- Stores wash liquid or collects waste beside a plate washer: at least 2.5 l, with the level readable every 250 ml from half a litre up.
- Datum: the mouth's rim, measured downward.
- Screw cap: 83 mm thread, 4 mm pitch, three turns engaged. Its thread reaches 17.5 mm down; its skirt, 84.8 mm inside, ends at 36.5 mm.
- A foam ring, 79.5 mm outside and 69 mm inside, seals on the rim. A lip 70.5 mm across hangs 2.5 mm into the mouth.
- An intake filter, 20 mm across, hangs to 264 mm and should end close to the floor.
- As a waste bottle it is held 0.35 bar below air.
- Buffer and 70% ethanol; may be autoclaved when empty and open.
- Carried full by one person. 4,000 a year.

The intake's length sets the height. An inside depth of 267.5 mm leaves 3.5 mm under the filter, so the intake can draw almost to the floor.

At 137 mm outside with 3.5 mm walls, each millimetre of height holds 13.3 ml. Nine marks 18.8 mm apart therefore show steps of 250 ml, from 0.5 to 2.5 l, and about 2.8 l fit below the shoulder.

The wall is for the vacuum. Taken as a long tube with no help from its ends, it buckles at 2 x 1,300 / 0.84 x (3.5 / 133.5)³ = 0.056 MPa, or 0.56 bar, against 0.35. Rounded corners at floor and shoulder keep the wall from thinning there.

Polypropylene stands the autoclave, and extrusion blowing suits a hollow body in these numbers. A blown wall can only follow coarse shapes, which the 4 mm pitch allows: the thread rises about 1.4 mm from an 80 mm neck. The mouth is cut after blowing, to give the foam a flat rim 3.5 mm wide.

CAD program (FreeCAD, mm):

```python
"""Bottle, standing on z = 0 with z upward; the mouth's rim, the brief's datum, is at z = 271."""

import math

import FreeCAD as App
import Part
from FreeCAD import Vector

BOTTLE_D, BOTTLE_WALL, SHOULDER_Z, NECK_Z = 137, 3.5, 220, 271
NECK_D, NECK_PITCH, CAP_TURNS = 83, 4, 3  # neck 82.7 and cap 83.3 are drawn at one size
RIM_D, RIM_H = 80, 5.5
MARK_ZS = [42 + 18.8 * i for i in range(9)]  # 250 ml apart
NECK_THREAD = (NECK_Z - RIM_H, NECK_Z - RIM_H - (CAP_TURNS + 1) * NECK_PITCH)
ORIGIN, AXIS_Z = Vector(0, 0, 0), Vector(0, 0, 1)


def outline(points):
    """A face in the XZ plane through (u, v) or (u, v, corner radius)."""
    corners = [Vector(p[0], 0, p[1]) for p in points]
    arcs, starts, ends = [], [], []
    for i, p in enumerate(points):
        corner = corners[i]
        start = end = corner
        if len(p) == 3:
            radius = p[2]
            back = (corners[i - 1] - corner).normalize()
            ahead = (corners[(i + 1) % len(corners)] - corner).normalize()
            half = back.getAngle(ahead) / 2
            start = corner + back * (radius / math.tan(half))
            end = corner + ahead * (radius / math.tan(half))
            middle = corner + (back + ahead).normalize() * (radius / math.sin(half) - radius)
            arcs.append(Part.Arc(start, middle, end).toShape())
        else:
            arcs.append(None)
        starts.append(start)
        ends.append(end)

    edges = []
    for i, arc in enumerate(arcs):
        if arc:
            edges.append(arc)
        edges.append(Part.LineSegment(ends[i], starts[(i + 1) % len(starts)]).toShape())
    return Part.Face(Part.Wire(edges))


def turned(points):
    return outline(points).revolve(ORIGIN, AXIS_Z, 360)


def bottle_form(inset=0, top=NECK_Z):
    r, crest, neck, run_out = BOTTLE_D / 2 - inset, NECK_D / 2 - inset, RIM_D / 2 - inset, (NECK_D - RIM_D) / 2
    high, low = NECK_THREAD[0] - 0.4 * inset, NECK_THREAD[1] + 0.4 * inset
    form = turned([(0, inset), (r, inset, 16 - inset), (r, SHOULDER_Z - 0.7 * inset, 22 - inset),
                   (neck, SHOULDER_Z + 10 - 0.7 * inset, 3 + inset), (neck, low - run_out), (crest, low), (crest, high), (neck, high + run_out), (neck, top), (0, top)])
    if not inset:
        marks = []
        for z in MARK_ZS:
            mark = outline([(r - 1, z - 1.6), (r + 0.35, z - 0.3), (r + 0.35, z + 0.3), (r - 1, z + 1.6)])
            mark.rotate(ORIGIN, AXIS_Z, -115)
            marks.append(mark.revolve(ORIGIN, AXIS_Z, 50))
        form = form.fuse(marks)
    return form


bottle = bottle_form().cut(bottle_form(BOTTLE_WALL))

result = bottle
Part.show(result)
```
